Sheets of this outline, stacked 25.2 mm high, form the stator core of a servo motor that runs at 8000 rpm with a six-pole magnet rotor, 24 mm across. Nine coils are wound in place by needle, each round a tooth of its own; the teeth start at 35° and follow every 40°. A liner of 0.25 mm PET lies in each slot, bent to an inside radius of 0.5 mm at the floor's corners. The stack is shrunk into an aluminium housing with a 48 mm bore and must stay tight at 100 °C. Insulators at its ends have three 1.5 mm pegs, 21.6 mm from the axis at 35°, 195° and 235°. Production is 8,000 motors a year, or 576,000 sheets.

Three pole pairs at 8000 rpm take the field through 400 cycles a second, so the sheet is thin, low-loss M270-35A of 0.35 mm. At 576,000 sheets a year a progressive die is the obvious tool.

The bore is 25 mm, which leaves 0.5 mm round the rotor. Teeth are 5 mm wide with parallel sides. Each tooth's flux parts two ways behind it, so the ring needs at least 2.5 mm and has 2.7 mm at the slots' corners. Slot mouths of 2 mm admit the needle, and the shoes beside them spread the field.

The outside is 48.08 mm. Heating by 80 K takes 48 × (23 − 12) × 10⁻⁶ × 80 = 0.04 mm from the 0.08 mm grip, and the rest holds. Three 1.7 mm holes take the pegs; being unevenly spaced, they let the insulators fit one way only.

CAD program (build123d, mm):

```python
"""Stator lamination."""

import math
from build123d import *

STATOR_D = 48
SHEET = 0.35
SLOTS, FIRST_TOOTH = 9, 35
SLOT_PITCH = 360 / SLOTS
STATOR_BORE, STATOR_GRIP = 25, 0.08  # the shrink fit stays tight with the housing at 100 C
TOOTH_W, SLOT_MOUTH, MOUTH_R, SHOE_R, SLOT_FLOOR_R = 5, 2, 13.2, 13.6, 21
PEG_R = 21.6
PEG_HOLE = 1.7
PEG_TEETH = (0, 4, 5)
LINER_T = 0.25
LINER_BEND = 0.5


def polar(radius, degrees):
    return radius * math.cos(math.radians(degrees)), radius * math.sin(math.radians(degrees))


def tan(degrees):
    return math.tan(math.radians(degrees))


def tooth_turn(number):
    return FIRST_TOOTH + number * SLOT_PITCH


def flank(radius):
    """Half the width of a stator slot, at this distance along its middle."""
    return radius * tan(SLOT_PITCH / 2) - TOOTH_W / 2 / math.cos(math.radians(SLOT_PITCH / 2))


PEGS = [polar(PEG_R, tooth_turn(number)) for number in PEG_TEETH]
SLOT_SIDE = [(STATOR_BORE / 2 - 1, SLOT_MOUTH / 2, 0.2), (MOUTH_R, SLOT_MOUTH / 2, 0.2), (SHOE_R, flank(SHOE_R), 0.3),
             (SLOT_FLOOR_R, flank(SLOT_FLOOR_R), LINER_BEND + LINER_T)]
SLOT_OUTLINE = [(x, -y, r) for x, y, r in SLOT_SIDE] + SLOT_SIDE[::-1]


def outline(rows, plane=Plane.XY):
    """A face through rows of (x, y), or (x, y, radius) where the corner is rounded."""
    with BuildSketch(plane) as sketch:
        with BuildLine():
            Polyline(*[row[:2] for row in rows], close=True)
        make_face()
        for x, y, radius in (row for row in rows if len(row) == 3):
            fillet(sketch.vertices().sort_by_distance((x, y, 0))[0], radius)
    return sketch.sketch


def slotted_ring(outside, bore):
    """A ring with the stator's nine slots."""
    slot = outline(SLOT_OUTLINE)
    with BuildSketch() as ring:
        Circle(outside / 2)
        Circle(bore / 2, mode=Mode.SUBTRACT)
        with PolarLocations(0, SLOTS, start_angle=FIRST_TOOTH + SLOT_PITCH / 2):
            add(slot, mode=Mode.SUBTRACT)
    return ring.sketch


with BuildPart() as lamination:
    extrude(slotted_ring(STATOR_D + STATOR_GRIP, STATOR_BORE), SHEET)
    with Locations(*PEGS):
        Hole(PEG_HOLE / 2)

result = lamination.part
```
